A drone's motor bell turns above a fixed base on two ball bearings. The shaft joins bell and bearings and centres the propeller.

Heights from the motor's mounting face, in mm:
- Bearings with 8 mm bore: 2 to 7 and 22 to 27. They are slid on, with a spacer between.
- Bell: 8 mm bore from 27.5 to 32.5, pressed on; above it a recess 10.2 across, up to the propeller's seat at 34.
- Propeller: 4 mm centre hole.
- An M4 screw from below, with a 2 mm washer under the lower inner ring, must clamp rings, spacer, a 0.5 shim and the bell in one stack. The washer's pilot stands 0.8 up inside that ring.
- Lift of 80 N pulls the bell upward. Torque goes from bell to propeller directly.
- The motor is open to rain and crop chemicals.
- 1,200 a year.

The lift pulls the bell up, so the shaft gets a head above it: 10 mm across and 1.5 mm thick, flush in the bell's recess. The load then runs through the shaft to the end screw and into the lower bearing.

I turn it from 420 stainless bar, bought hardened and tempered to about 30 HRC: annealed, it would be soft and rust sooner. Hardened, it wears well at the bearing seats and resists rain; it is passivated afterwards. Chlorides in crop chemicals can still pit it, so the motor is rinsed with clean water after spraying. Both bearing seats and the press seat are cut in one chucking, so the bell runs true.

The shank is 7.99 mm, and the rings slide on. From 28 up it is 8.03 mm, a press fit in the bell. It ends at 3.5, which is 0.7 mm short of the washer's pilot. Without that gap the screw would tighten against the shaft and leave the rings loose.

The M4 thread is 10 mm deep. On top, a 3.97 mm pilot, 5 mm high with a bevelled tip, centres the propeller. At a full 4 mm it would be exactly as wide as the propeller's hole, which leaves no play to slip the propeller on. The 0.03 mm of play lets the propeller sit at most 0.015 mm off centre.

CAD program (FreeCAD, mm):

```python
"""Motor shaft. The end screw, set in threadlocker, clamps inner rings, spacer, shim and bell against its head. It carries thrust, but no torque."""

import FreeCAD as App
import Part
from FreeCAD import Vector

PITCH = {3: 0.5, 4: 0.7, 5: 0.8}
BASE_H = 27
BEARING_BORE = 8
BEARING_W = 5
BEARING_Z = (2, BASE_H - BEARING_W)
BELL_CEILING = 27.5
HUB_Z = 34
SHAFT_HEAD_D, SHAFT_HEAD_T, PILOT_D, PILOT_H, SHAFT_PRESS, SHAFT_THREAD = 10, 1.5, 3.97, 5, 0.03, 10  # the pilot slips into the propeller's 4 mm hole
SHAFT_D, SHAFT_END = BEARING_BORE - 0.01, BEARING_Z[0] + 1.5  # it slides in, and ends short so that its screw clamps the inner rings
Z = Vector(0, 0, 1)


def hole(shape, at, along, d, depth):
    return shape.cut(Part.makeCylinder(d / 2, depth, at, along))


def tapped(shape, at, along, d, depth):
    """A blind thread, with its tap drill three pitches deeper."""
    shape = hole(shape, at, along, d, depth)
    return hole(shape, at, along, d - PITCH[d], depth + 3 * PITCH[d])


def turned(profile):
    """Revolves (radius, z) points about Z."""
    points = [Vector(r, 0, z) for r, z in profile]
    section = Part.Face(Part.makePolygon(points + points[:1]))
    return section.revolve(Vector(0, 0, 0), Z, 360)


SHAFT_SHANK = [(SHAFT_D / 2 - 0.3, SHAFT_END), (SHAFT_D / 2, SHAFT_END + 0.3), (SHAFT_D / 2, BELL_CEILING), ((BEARING_BORE + SHAFT_PRESS) / 2, BELL_CEILING + 0.5), ((BEARING_BORE + SHAFT_PRESS) / 2, HUB_Z - SHAFT_HEAD_T), (SHAFT_HEAD_D / 2, HUB_Z - SHAFT_HEAD_T)]
SHAFT_PILOT = [(SHAFT_HEAD_D / 2, HUB_Z), (PILOT_D / 2, HUB_Z), (PILOT_D / 2, HUB_Z + PILOT_H - 0.5), (PILOT_D / 2 - 0.5, HUB_Z + PILOT_H)]

part = turned([(0, SHAFT_END), *SHAFT_SHANK, *SHAFT_PILOT, (0, HUB_Z + PILOT_H)])
part = tapped(part, Vector(0, 0, SHAFT_END), Z, 4, SHAFT_THREAD)

result = part
Part.show(result)
```
